Job: the turning member of a tap under a glass separatory funnel. It opens, throttles and shuts the outlet by hand.

Positions are along the tap's horizontal axis from the middle of its glass barrel, plus towards the wide end.
- Barrel seat: taper 1:10, 14.5 mm at +15 and 11.5 mm at −15. Two 4 mm ports face each other vertically at 0.
- Seating depth may scatter by 0.5 mm; the passage must stay fully open, at least 2.5 mm wide.
- A washer from −15 to −16.5 must turn with this part. Its hole is 8.3 mm round with a flat 2.95 mm from the axis.
- A nut with a round 8 × 1.5 mm thread stops against this part's end at −28.1. A spring pulls with 11 N.
- The handle ends by +38 and shows the setting.
- Torque: 160 N mm greased, 590 N mm if the grease fails.
- Solvents, acid, 121 °C autoclave. 20,000 yearly.

The plug has to seal in a glass seat through solvents and autoclaving, so it is the same borosilicate glass. It is pressed, annealed, drilled and ground.

The cone stops at −13, 2 mm inside the barrel, so it seats before it can meet the washer. A 3 mm bore stays within the 4 mm ports at 0.5 mm off depth. It leaves them after about 31° of turn.

The wing lies in line with the bore, so upright means open. It spans 32 mm, and a stuck plug at 590 N mm asks for 590 / 32 = 18 N at each tip. The 10.6 mm shank then sees about 2.5 MPa in torsion. A 2 mm radius eases the wing's root.

The tail is 8 mm with a flat 2.8 mm from the axis, which keys the washer. Its round, coarse thread can be pressed, and it stops short of the washer. The die parts in the wing's plane, with 3° of draft on the wing.

CAD program (CadQuery, mm):

```python
"""Plug."""

import cadquery as cq

TAPER = 1 / 20  # on the radius: ground cones are 1:10 on the diameter
SEAT_R, BARREL_L = 7.25, 30
BORE_D = 3
PLUG_SHORT = 2  # the cone ends inside the barrel, so that it seats before it meets the washer
SHANK_R, WING_BLEND = 5.3, 2
WING_ROOT, WING_TIP, WING_END, WING_SPAN = 21.5, 25.5, 34.5, 32
WING_T, WING_DRAFT = 6.5, 3
THREAD_D = 8
FLAT = 2.8  # from the axis; it keys the washer
NUT_L, NUT_GAP = 14, 1.2
CAP_T = 2.1
HALF = BARREL_L / 2
CONE_END, CONE_TOP = PLUG_SHORT - HALF, HALF + 0.5
NUT_X = -HALF - NUT_GAP
TAIL_END = NUT_X - NUT_L + CAP_T
COCK_PLANE = cq.Plane(origin=(0, 0, 0), xDir=(0, 1, 0), normal=(0, 0, -1))


def seat_r(x):
    """Radius of seat and plug at x."""
    return SEAT_R - TAPER * (HALF - x)


def turned(profile, plane):
    """The solid between a profile and its axis."""
    points = [(0, profile[0][1]), *(p[:2] for p in profile), (0, profile[-1][1])]
    section = cq.Sketch().polygon([*points, points[0]])
    for r, z, radius in (p for p in profile if len(p) == 3):
        section = section.reset().vertices(cq.selectors.NearestToPointSelector((r, z, 0))).fillet(radius)
    return cq.Workplane(plane).placeSketch(section.reset()).revolve(360, (0, 0, 0), (0, 1, 0))


stock = 0
bored = True

body = turned(
    [(THREAD_D / 2 - 0.7, TAIL_END), (THREAD_D / 2, TAIL_END + 0.7), (THREAD_D / 2, CONE_END, 0.8),
     (seat_r(CONE_END) + stock, CONE_END, 0.5), (seat_r(CONE_TOP) + stock, CONE_TOP),
     (SHANK_R, CONE_TOP + 2.5, 4), (SHANK_R, WING_ROOT + 1, 2), (1, WING_TIP + 4)],
    COCK_PLANE,
)

outline = (
    cq.Sketch()
    .polygon([(WING_ROOT, 1 - SHANK_R), (WING_TIP, -WING_SPAN / 2), (WING_END, -WING_SPAN / 2),
              (WING_END, WING_SPAN / 2), (WING_TIP, WING_SPAN / 2), (WING_ROOT, SHANK_R - 1),
              (WING_ROOT, 1 - SHANK_R)])
    .vertices("not <X")
    .fillet(2)
    .reset()
)
wing = (
    cq.Workplane("XZ")
    .placeSketch(outline)
    .extrude(WING_T / 2, taper=WING_DRAFT)
    .mirror("XZ", union=True)
    .faces("|Y")
    .edges()
    .fillet(1.2)
)


def at_joint(edge):
    """Whether an edge lies on both the wing and the turned body."""
    middle = cq.Vertex.makeVertex(*edge.positionAt(0.5).toTuple())
    return all(middle.distance(part.val()) < 1e-3 for part in (wing, body))


plug = wing.union(body).edges().filter(at_joint).fillet(WING_BLEND)

# the tail's flat, with a round run-out
flat = (
    cq.Workplane("XY")
    .box(-TAIL_END, THREAD_D, 2 * THREAD_D, centered=(False, False, True))
    .edges("|Z")
    .fillet(1)
    .translate((CONE_END + TAIL_END, FLAT, 0))
)
plug = plug.cut(flat)
if bored:
    plug = plug.cut(cq.Workplane("XY").cylinder(4 * SEAT_R, BORE_D / 2))

result = plug
```
